Housing of a robot's base or shoulder joint. It holds a drive cartridge and carries the next module at its side.

Datum: the joint axis z, from the cartridge's output face; x points to the next module.
- Cartridge: 174 mm across up to its rear shoulder at z = 84.5, then 137 mm. Twelve M6 screws on a 162 mm circle enter from the rear.
- A fixed clamp, 174 mm across, reaches from z = -9 to 9; its rear 5.5 mm lie inside the front end. A rubber lip of about 182 mm runs on the front edge at z = 3.5.
- Next module: axis at z = 111, mating face at x = 107. Flange 148 mm with 15° flanks and a 138 mm neck, drawn up by an 18 mm wide clamp; spigot 106 mm, 8 long; four 8 mm dowels on a 122 mm circle at ±45° and ±117° from the z direction. A rubber seam ring over the clamp seals on a 174 mm seat behind it, at x = 95 to 97.
- A cap closes the rear on six M4 pillars on a 163 mm circle.
- Wires pass from the rear into the side.
- Up to 1290 N m on either axis; hose cleaning.
- 1000 a year.

Two crossing cylinders with a wire room between them call for a casting. A356 in a metal die suits 1000 a year, and T6 gives the clamped flange its strength. The side room is 166 mm wide behind a 102 mm throat, so a sand core forms it. Both axes are then turned. The room's inside corners have a 3 mm radius, as the casting may tear at sharp ones. Its floor is level, 3 mm above the ledge: carried on down round the barrel, the room would run out to a 20° edge, which a sand core can't hold. A pocket on each side goes 34 mm deeper and keeps the metal beside the barrel to about 22 mm, near the flange's 21; without the pockets it would be 32. Level floor and pockets together add about 0.16 kg. The outside corner between barrel and stub is an edge of the steel die. A note on the drawing has it rounded to 2 mm there; the model shows it sharp.

The barrel is 184 mm outside with a 5 mm wall. As a closed tube it sees about 5 MPa in twist and 10 MPa in bending at 1290 N m; the side opening raises that locally. The front skirt is bored to 177, which clears the clamp by 1.5 mm all round.

A 9 mm ledge behind the cartridge's shoulder takes the twelve screws and the threads of the cap's pillars. The rear is cut at a 14° slant that rises toward the side stub. The screws stay within reach, and more of the barrel's wall joins the stub.

The model, in CadQuery:

```python
"""Large housing. T-shaped casting: the barrel takes the drive cartridge, the stub is clamped to the next module."""

import math
import cadquery as cq

EDGE = 0.4  # lead-in on every turned edge
FLANK = 15  # slope of the clamped flanges
LAND = 2  # behind a shoulder: an unbroken seat, of the clamp's diameter, for the seam ring
THROAT = 2  # behind a housing's pilot the cored hole stays this much smaller, a side
CORE_RADIUS = 3  # in every inside corner of the cored room
CORE_POCKET, CORE_POCKET_DEPTH = 68, 34  # the pockets' reach to each side, and their depth under the room's floor

# coupling
NECK, LIP, TIP, ROOT, WIDTH, CLAMP = 138, 148, 4.5, 1.5, 18, 174
PILOT, BACK = 106, 21
DOWEL, DOWEL_LENGTH, PROUD, DOWEL_CIRCLE, DOWEL_ANGLES = 8, 18, 6, 122, (45, 117)
SPIGOT = PROUD + 2
SEAM_SLANT = 14  # the cap's seam rises toward the stub

# joint: z runs along its axis, from the output's mating face to the cap; x points to the housing's stub
BARREL, STUB, STUB_AXIS, STUB_FACE, SEAM_WIDTH = 184, 178, 111, 107, 15.5
SEAM_HEIGHT, CAP_SCREWS, CAP_SCREW, CAP_CIRCLE = 47, 6, 4, 163
WALL, SKIRT_BORE, LEDGE = 5, 177, 9
FLANGE, SPLINE_WIDTH = 14, 19
RING, RING_WIDTH, RING_CIRCLE, RING_SCREWS, SCREW_CLEARANCE = 174, 34, 162, 12, 6.6
HAT, CARRIER, CUP_FLANGE, CUP = 4, 4, 9, 137

Z_SKIRT = -WIDTH / 2 - 1 - LAND + SEAM_WIDTH
Z_HAT = FLANGE + SPLINE_WIDTH + 0.5 + RING_WIDTH
Z_LEDGE = Z_HAT + HAT + CARRIER + CUP_FLANGE
Z_ROOM = Z_LEDGE + LEDGE


def polar(radius, angle):
    return (radius * math.cos(math.radians(angle)), radius * math.sin(math.radians(angle)))


def seam_z(x, lift=0):
    """Height of the cap's seam at x; lift is measured square to the seam."""
    slant = math.radians(SEAM_SLANT)
    return STUB_AXIS + SEAM_HEIGHT + x * math.tan(slant) + lift / math.cos(slant)


def stub_plane(distance=0):
    """On the stub's axis, with z pointing out of the stub."""
    return cq.Plane(origin=(distance, 0, STUB_AXIS), xDir=(0, 0, 1), normal=(1, 0, 0))


def core_pocket(floor, end):
    """A pocket under the room's floor, beside the barrel, where metal would gather."""
    x, y = end - 1, CORE_POCKET
    leg = x + y - BARREL / math.sqrt(2)  # the slanted side just touches the barrel's outside
    return (
        cq.Workplane("XY", origin=(0, 0, floor - CORE_POCKET_DEPTH))
        .polyline([(x, y), (x - leg, y), (x, y - leg)])
        .close()
        .extrude(CORE_POCKET_DEPTH + 2 * CORE_RADIUS)
        .edges()
        .fillet(CORE_RADIUS)
    )


def stub_room():
    """The cored cable way inside the stub; it opens into the barrel behind the ledge. Its floor is level, as a room carried on round the barrel would run out to a sharp edge."""
    floor, end = Z_ROOM + 3, STUB_FACE - BACK
    # its sill stands just above the radius of the room's corner
    above_sill = cq.Workplane("XY", origin=(0, 0, floor + CORE_RADIUS + 1)).box(
        300, 300, 200, centered=(True, True, False)
    )
    throat = (
        cq.Workplane(stub_plane(end - 10))
        .circle(PILOT / 2 - THROAT)
        .extrude(STUB_FACE - end + 10)
        .intersect(above_sill)
        .edges("|X")
        .edges("<Z")
        .fillet(CORE_RADIUS)
    )
    under_seam = (
        cq.Workplane("XZ")
        .polyline([(-10, floor), (120, floor), (120, seam_z(120, -WALL)), (-10, seam_z(-10, -WALL))])
        .close()
        .extrude(120, both=True)
    )
    room = (
        cq.Workplane(stub_plane())
        .circle(STUB / 2 - WALL - 1)
        .extrude(end)
        .intersect(under_seam)
        .edges()
        .fillet(CORE_RADIUS)
    )
    pocket = core_pocket(floor, end)
    return room.union(throat).union(pocket).union(pocket.mirror("XZ"))


top = STUB_AXIS + BARREL

# stub, from its pilot to its outside
shoulder = STUB_FACE - WIDTH / 2 - 1
land = shoulder - LAND
pilot_floor = STUB_FACE - SPIGOT - 2
flank_end = STUB_FACE - TIP - (LIP - NECK) / 2 * math.tan(math.radians(FLANK))
stub = (
    cq.Workplane(cq.Plane(origin=(0, 0, STUB_AXIS), xDir=(1, 0, 0), normal=(0, 1, 0)))
    .moveTo(0, 0)
    .lineTo(pilot_floor, 0)
    .lineTo(pilot_floor, PILOT / 2)
    .lineTo(STUB_FACE - EDGE, PILOT / 2)
    .lineTo(STUB_FACE, PILOT / 2 + EDGE)
    .lineTo(STUB_FACE, LIP / 2 - EDGE)
    .lineTo(STUB_FACE - EDGE, LIP / 2)
    .lineTo(STUB_FACE - TIP, LIP / 2)
    .lineTo(flank_end, NECK / 2)
    .lineTo(shoulder + ROOT, NECK / 2)
    .tangentArcPoint((-ROOT, ROOT))
    .lineTo(shoulder, CLAMP / 2 - EDGE)
    .lineTo(shoulder - EDGE, CLAMP / 2)
    .lineTo(land, CLAMP / 2)
    .lineTo(land, STUB / 2 - EDGE)
    .lineTo(land - EDGE, STUB / 2)
    .lineTo(0, STUB / 2)
    .close()
    .revolve(360, (0, 0), (1, 0))
    .cut(cq.Workplane("XY").circle(BARREL / 2 - 1).extrude(top))
)

# opening for the cap
above_seam = (
    cq.Workplane("XZ")
    .polyline([(-120, seam_z(-120)), (120, seam_z(120)), (120, top + 10), (-120, top + 10)])
    .close()
    .extrude(120, both=True)
)
opening = (
    cq.Workplane("XY")
    .circle(BARREL / 2 + 0.3)
    .extrude(top)
    .rotate((0, 0, 0), (0, 0, 1), 180)
    .intersect(above_seam)
)

# barrel, with its skirt, reducer seat and ledge
seat = Z_HAT - 3
room = BARREL / 2 - WALL
ledge_bore = CUP / 2 + 0.25
housing = (
    cq.Workplane(cq.Plane(origin=(0, 0, 0), xDir=(-1, 0, 0), normal=(0, 1, 0)))
    .polyline(
        [
            (BARREL / 2, Z_SKIRT + EDGE),
            (BARREL / 2 - EDGE, Z_SKIRT),
            (SKIRT_BORE / 2 + EDGE, Z_SKIRT),
            (SKIRT_BORE / 2, Z_SKIRT + EDGE),
            (SKIRT_BORE / 2, seat),
            (RING / 2 + EDGE, seat),
            (RING / 2, seat + EDGE),
            (RING / 2, Z_LEDGE),
            (ledge_bore + EDGE, Z_LEDGE),
            (ledge_bore, Z_LEDGE + EDGE),
            (ledge_bore, Z_ROOM),
            (room, Z_ROOM),
            (room, top),
            (BARREL / 2, top),
        ]
    )
    .close()
    .revolve(360, (0, 0), (0, 1))
    .union(stub)  # the outside corner to the barrel is drawn sharp; the die rounds it to 2 mm
    .cut(opening)
    .cut(stub_room())
)

# blind reamed holes in the mating face
dowel_holes = (
    cq.Workplane(stub_plane(STUB_FACE))
    .pushPoints([polar(DOWEL_CIRCLE / 2, side * angle) for angle in DOWEL_ANGLES for side in (1, -1)])
    .circle(DOWEL / 2)
    .extrude(-(DOWEL_LENGTH - PROUD + 0.5))
)
ring_holes = (
    cq.Workplane("XY", origin=(0, 0, Z_ROOM))
    .polarArray(RING_CIRCLE / 2, 180 / RING_SCREWS, 360, RING_SCREWS)
    .circle(SCREW_CLEARANCE / 2)
    .extrude(-LEDGE)
)
cap_holes = (  # threads of the cap's pillars
    cq.Workplane("XY", origin=(0, 0, Z_ROOM))
    .polarArray(CAP_CIRCLE / 2, 180 / CAP_SCREWS, 360, CAP_SCREWS)
    .circle(CAP_SCREW / 2)
    .extrude(-LEDGE)
)

result = housing.cut(dowel_holes).cut(ring_holes).cut(cap_holes)
```
